A robot's welding torch has to be held beside the wrist's axis, and always in the same place after a change. The datum is that axis and the 44 mm round face of the spacer the bracket stands on. There, two M6 screws pass at x = ±12 mm, a 12 mm spigot stands 3 mm out, and a 4 mm pin stands 4 mm out at 18 mm radius, 30° from x. At the other end a torch clamp sits over the bracket with a slot 18.1 mm wide and 3 mm deep, centred at x = 63 mm with its floor at z = 105 mm, and is held by two M5 screws 13 mm apart across it and a 4 mm pin between them. The torch's 44 mm handle runs parallel at x = 104 mm, up to z = 102 mm. Allow 100 N at the nozzle tip, z = 344 mm. Fifty a year, near the arc.

Torch position matters more than strength here, so I want one stiff piece without joints. A bent steel strip would spring, and a weldment would need machining afterward. The bracket is milled from 6061-T6 plate.

A 28 mm thick foot carries a leg of 18 x 26 mm that rises to z = 105 mm and fits the clamp's slot. The leg's outer face is at x = 72 mm, 10 mm clear of the handle. A slanted web joins foot and leg, with 8 mm radii at the inner corners.

The leg's slim part starts at z = 78 mm. There 100 N at the tip has a lever of 266 mm: 26,600 N·mm over 1,404 mm³ is 19 MPa.

Pockets 3 mm deep on both sides save weight in the web and leave it 20 mm thick. Below, a 12 mm hole and a pin hole locate the foot. On top are two M5 threads 13 mm deep, with a reamed hole between them for the clamp's pin.

The part in build123d (millimetres):

```python
"""Torch bracket."""

import math
from dataclasses import dataclass
from build123d import *

PITCH = {2: 0.4, 2.5: 0.45, 3: 0.5, 4: 0.7, 5: 0.8, 6: 1, 8: 1.25, 10: 1.5, 12: 1.75, 16: 2}
CLEARANCE = {2: 2.4, 2.5: 2.9, 3: 3.4, 4: 4.5, 5: 5.5, 6: 6.6, 8: 9, 10: 11}
DOWEL_FIT = 0.02
CLOCK_PIN = 4
CLOCK_PIN_L = 8
HUB_SCREWS = 24
HUB_SPIGOT, HUB_SPIGOT_L, HUB_PIN_AT, HUB_PIN_OUT = 12, 3, (18, 30), 4  # spigots on both ends of the spacer, and its pin's radius and angle
TOOL_PIN_OUT = 3
BRACKET_W = 26
BRACKET_R = 8
BRACKET_POCKET_DEPTH = 3
BRACKET_T, BRACKET_H, BRACKET_LEG = 28, 105, (54, 72)
BRACKET = ((-20, 0), (52, 0), (BRACKET_LEG[1], 30), (BRACKET_LEG[1], BRACKET_H), (BRACKET_LEG[0], BRACKET_H), (BRACKET_LEG[0], 78), (30, BRACKET_T), (-20, BRACKET_T))
BRACKET_POCKET, BRACKET_POCKET_R, BRACKET_HOLE = ((36, 7), (49, 7), (66, 33), (66, 84), (36, 22)), 3.5, (3, 12)
BLOCK_FOOT_SCREWS = 13


def ring_of(diameter, count, z=0, start=0, down=False):
    """Places on a bolt circle."""
    return [Pos(0, 0, z) * Rot(0, 0, start + k * 360 / count) * Pos(diameter / 2, 0, 0) * Rot(180 * down, 0, 0) for k in range(count)]


def facing(way, *points):
    return [Plane(p, z_dir=way).location for p in points]


def broken(points):
    """The corners of a section; (r, z, c) is chamfered by c."""
    out = []
    for before, p, after in zip(points[-1:] + points[:-1], points, points[1:] + points[:1]):
        if len(p) == 2:
            out.append(p)
        else:
            out += [tuple(p[i] + (q[i] - p[i]) * p[2] / math.dist(p[:2], q[:2]) for i in (0, 1)) for q in (before, after)]
    return out


def spun(points, mode=Mode.ADD):
    """Revolves a section (r, z) about z."""
    with BuildSketch(Plane.XZ) as section:
        Polygon(*broken(list(points)), align=None)
    return revolve(section.sketch, Axis.Z, mode=mode)


def revolved(points):
    with BuildPart() as part:
        spun(points)
    return part.part


@dataclass
class Drilling:
    """Like holes. Each place lies on the face, with z pointing out of it; depth is that of the full diameter."""
    places: list
    d: float
    depth: float
    tap: float = 0
    tap_depth: float = 0
    pitch: float = 0
    sink: float = 0
    counterbore: tuple = ()
    ream: bool = False

    def section(h):
        r, mouth = (h.tap or h.d) / 2, [((h.tap or h.d) / 2, 1)]
        if h.sink:
            mouth = [(h.sink / 2 + 1, 1), (r, r - h.sink / 2)]
        if h.counterbore:
            mouth = [(h.counterbore[0] / 2, 1), (h.counterbore[0] / 2, -h.counterbore[1]), (r, -h.counterbore[1])]
        thread = [(r, -h.tap_depth), (h.d / 2, -h.tap_depth)] if h.tap else []
        return [(0, 1), *mouth, *thread, (h.d / 2, -h.depth), (0, -h.depth - 0.3 * h.d)]


def tapped(places, d, depth, through=False, pitch=0):
    p = pitch or PITCH[d]
    depth += 2.2 * p * through
    return Drilling(places, round(round((d - p) * 20) / 20, 2), depth + 2 * p, tap=d, tap_depth=depth, pitch=pitch)


def cleared(places, screw, depth, **mouth):
    return Drilling(places, CLEARANCE[screw], depth + 0.5, **mouth)


def reamed(places, d, depth):
    return Drilling(places, d, depth, ream=True)


def drill(holes):
    for pattern in holes:
        tool = revolved(pattern.section())
        with Locations(*pattern.places):
            add(tool, mode=Mode.SUBTRACT)


def pin_seats(places):
    """Where clocking pins are pressed in."""
    return reamed(places, CLOCK_PIN - DOWEL_FIT, CLOCK_PIN_L - TOOL_PIN_OUT + 0.5)


def hub_screws(z):
    return ring_of(HUB_SCREWS, 2, z)


def hub_pin(z, down=False):
    return ring_of(2 * HUB_PIN_AT[0], 1, z, HUB_PIN_AT[1], down)


def hub_seat(z, down=False):
    """The holes that take one of the spacer's spigots and one end of its pin."""
    return [reamed(ring_of(0, 1, z, down=down), HUB_SPIGOT, HUB_SPIGOT_L + 1), reamed(hub_pin(z, down), CLOCK_PIN + DOWEL_FIT, HUB_PIN_OUT + 1)]


def foot_screws(z):
    return [Pos(sum(BRACKET_LEG) / 2, side * BLOCK_FOOT_SCREWS / 2, z) for side in (-1, 1)]


def foot_pin(z, down=False):
    return ring_of(sum(BRACKET_LEG), 1, z, down=down)


def bracket_holes():
    return [Drilling(facing((0, 1, 0), (BRACKET_HOLE[0], BRACKET_W / 2, BRACKET_HOLE[1])), 5, BRACKET_W + 0.5), cleared(hub_screws(BRACKET_T), 6, BRACKET_T), tapped(foot_screws(BRACKET_H), 5, 13),
            pin_seats(foot_pin(BRACKET_H)), *hub_seat(0, down=True)]


def bracket_outline():
    with BuildSketch() as outline:
        Polygon(*BRACKET, align=None)
        fillet([outline.vertices().sort_by_distance(BRACKET[k])[0] for k in (5, 6)], BRACKET_R)
    return outline.sketch


def bracket_pocket():
    with BuildSketch() as outline:
        Polygon(*BRACKET_POCKET, align=None)
        fillet(outline.vertices(), BRACKET_POCKET_R)
    return outline.sketch


with BuildPart() as bracket:
    extrude(Plane.XZ * bracket_outline(), BRACKET_W / 2, both=True)
    for side in (-1, 1):
        extrude(Plane.XZ.offset(side * BRACKET_W / 2) * bracket_pocket(), BRACKET_POCKET_DEPTH, both=True, mode=Mode.SUBTRACT)
    drill(bracket_holes())

result = bracket.part
```
